- Front half of the body cover of a reception robot: seen by everyone, touched and wiped.
- Datum: the seam plane, at the middle of the lower edge.
- Rear half: meets it at the seam in an outline 270 mm wide and 344 mm high, with 26 mm top corners. A flat strip, 24 mm wide, is bonded inside this half only and laps each side seam, from 26 to 245 mm up.
- Neck ring, centred on the seam: the top closes into its groove, 89 mm in diameter, between 340.6 and 344 mm up.
- Fixing blocks with M3 threads on both sides. Their faces lie 131.7 mm out (18 ahead, 18 up) and 130.8 mm out (70 ahead, 256 up), turned in 1° towards the front.
- Inside: two plates reach 106 mm forward and 129 mm to each side, with 23 mm corners.
- It must come off forwards while the robot stands, with no screws in the front face.
- 100 a year.

One large, plain skin at 100 a year suits vacuum forming: a single hollow tool, with the good face against it, then trimming and paint. An injection tool of this size would cost many times more.

The groove leaves 3.4 mm, so the ABS wall is 3 mm. The front stands 110 mm ahead of the seam, which leaves 1 mm before the plates. The sides lean in by 1°, so the shell leaves its tool and its walls lie flat on the blocks. The top is level and has no such lean, so the shell lies tilted by 1° in the tool and leaves it slightly downwards; the waste below the lower edge allows that. All outer edges have a 26 mm radius, which matches the rear half and keeps the sheet from thinning at sharp corners. The lower edge is trimmed square.

The router cuts half of an 89.4 mm hole for the neck. Four countersunk M3 holes in the side walls keep the front clean. Inside, the first 12.5 mm from the seam is flattened where the strips are bonded, since a leaning wall would hold them off.

The model, in build123d:

```python
"""Torso front shell."""

import math
from functools import cache
from build123d import *

SKIRT_Z = 30
BASE_TOP = 272
STEP_TOP = 420
TORSO_Z = 525
TORSO_TOP = 869
BASE_W = 394
STEP_W = 308
TORSO_W = 270
BASE_D = 480
STEP_D = 300
TORSO_D = 220
BASE_R = 14
BASE_BEVEL = 36
STEP_R = 37
STEP_TOP_R = 21
TORSO_R = 26
WALL = 3  # of the formed shells
DRAFT = 1  # the sides lean in from the seam between front and rear half
BASE_FORM = (BASE_W, BASE_D, BASE_TOP - SKIRT_Z, BASE_R, BASE_R, BASE_BEVEL)
STEP_Z = BASE_TOP + 1.5  # base and step are the robot's lower shells
STEP_FORM = (STEP_W, STEP_D, STEP_TOP - STEP_Z, STEP_R, STEP_TOP_R, 0)
TORSO_FORM = (TORSO_W, TORSO_D, TORSO_TOP - TORSO_Z, TORSO_R, TORSO_R, 0)
RIB_ROOT_D = 89
COVER_PLAY = 0.4
CLEAR = {2.5: 2.9, 3: 3.4, 4: 4.5, 5: 5.5, 6: 6.6}  # ISO 273 medium
THICK = 5
PLATE = 3
COUNTERSINK = 6.8
CHASSIS_Z = 70
CHASSIS_TOP = CHASSIS_Z + THICK
POST_L = 140
DECK_Z = CHASSIS_TOP + POST_L
DECK_TOP = DECK_Z + THICK
BUFFER_H = 15
SKIRT_PLATE_Z = CHASSIS_TOP + BUFFER_H
STEP_PLATE_Z = DECK_TOP + POST_L
STEP_PLATE_TOP = STEP_PLATE_Z + PLATE
BRACKET_H = 10
BASE_BRACKET_Y, STEP_BRACKET_Y, FLOOR_BRACKET_Y, TOP_BRACKET_Y = (95, 190), 85, 18, 70  # from the seam
STRIP_SEAT = 12.5
STRIP_SEAT_R = 4
TORSO_STRIP = (26, 245)
FLOOR_Z = 535
FLOOR_TOP = FLOOR_Z + PLATE
TOP_PLATE_Z = 773
PAN_Z = TOP_PLATE_Z + PLATE
PANE = (26, 22, 4.5)
PANE_Y = 106
CUT = Mode.SUBTRACT
UP = (0, 0, 1)
LEFT = (1, 0, 0)
BACK = (0, 1, 0)
SIDES = (1, -1)


def tan(degrees):
    return math.tan(math.radians(degrees))


def at(x, y, z, way=UP):
    """A place whose z points that way."""
    return Plane((x, y, z), x_dir=BACK if way[0] else LEFT, z_dir=way).location


def on_wall(form, y, z):
    """Places on the inside of a shell's four side walls, y from the seam; their x points out through the wall."""
    x = form[0] / 2 - WALL - y * tan(DRAFT)
    return [Pos(s * x, k * y, z) * Rot(0, 0, 90 * (1 - s) + s * k * DRAFT) for s in SIDES for k in SIDES]


def through_bracket(places, wall):
    """Where the screws that go into the brackets' faces enter a wall of that thickness."""
    return [p * at(wall, 0, BRACKET_H / 2, LEFT) for p in places]


BASE_BRACKETS = [p for y in BASE_BRACKET_Y for p in on_wall(BASE_FORM, y, SKIRT_PLATE_Z - BRACKET_H)]
STEP_SEATS = on_wall(STEP_FORM, STEP_BRACKET_Y, STEP_PLATE_TOP)
FLOOR_BRACKETS, TOP_BRACKETS = on_wall(TORSO_FORM, FLOOR_BRACKET_Y, FLOOR_TOP), on_wall(TORSO_FORM, TOP_BRACKET_Y, PAN_Z)
BASE_FIXINGS, STEP_FIXINGS, TORSO_FIXINGS = (  # in a front half's own frame
    [Pos(0, 0, -z) * p for p in through_bracket(places, WALL) if p.position.Y < 0]
    for z, places in ((SKIRT_Z, BASE_BRACKETS), (STEP_Z, STEP_SEATS), (TORSO_Z, FLOOR_BRACKETS + TOP_BRACKETS)))


@cache
def half_skin(form, inset=0, past=0, low=0):
    """The front half of a shell as a solid, its seam on y = 0; it may run on past the seam and below its lower edge."""
    width, depth, height, upright_r, top_r, bevel = form
    seam, face = width / 2 - inset + past * tan(DRAFT), width / 2 - inset - (depth / 2 - inset) * tan(DRAFT)
    with BuildPart() as skin:
        with BuildSketch(Plane.XY.offset(-low)):
            Polygon((-seam, past), (-face, inset - depth / 2), (face, inset - depth / 2), (seam, past), align=None)
        extrude(amount=height - inset + low)
        if bevel:
            chamfer(skin.edges().group_by(Axis.Z)[-1].sort_by(Axis.Y)[0], bevel - inset * (2 - math.sqrt(2)))
        if upright_r != top_r:
            fillet(skin.edges().filter_by(Axis.Z).group_by(Axis.Y)[0], upright_r - inset)
            edges = skin.edges().group_by(Axis.Z)[-1]
        else:
            edges = skin.edges()
        fillet([e for e in edges if e.center().Y < past - 1 and e.center().Z > 1 - low], top_r - inset)
    return skin.part


COVER_HOLE = RIB_ROOT_D + COVER_PLAY
form = TORSO_FORM
strip = TORSO_STRIP
fixings = TORSO_FIXINGS
top_opening = COVER_HOLE
wall_window = None
wall_window_at = None
pane = False

with BuildPart() as shell:
    add(half_skin(form))
    add(half_skin(form, WALL, 1, 1), mode=CUT)
    with BuildSketch(Plane.XZ):  # flat seats for the seam strips
        with Locations((0, sum(strip) / 2)):
            RectangleRounded(form[0] - 2 * WALL, strip[1] - strip[0] + 2 * STRIP_SEAT_R, STRIP_SEAT_R)
    extrude(amount=STRIP_SEAT, mode=CUT)
    with BuildSketch(Plane.XY.offset(form[2])):
        if isinstance(top_opening, tuple):
            RectangleRounded(*top_opening)
        else:
            Circle(top_opening / 2)
        if pane:  # this shell has none
            with Locations((0, -PANE_Y)):
                RectangleRounded(*PANE)
    extrude(amount=-WALL - 1, mode=CUT)
    with Locations(*fixings):  # flush screws in the side walls
        CounterSinkHole(CLEAR[3] / 2, COUNTERSINK / 2, WALL + 1, 90)
    if wall_window:
        with BuildSketch(Plane.XZ.offset(form[1] / 2)):
            with Locations(wall_window_at):
                RectangleRounded(*wall_window)
        extrude(amount=-WALL - 1, mode=CUT)

result = shell.part
```
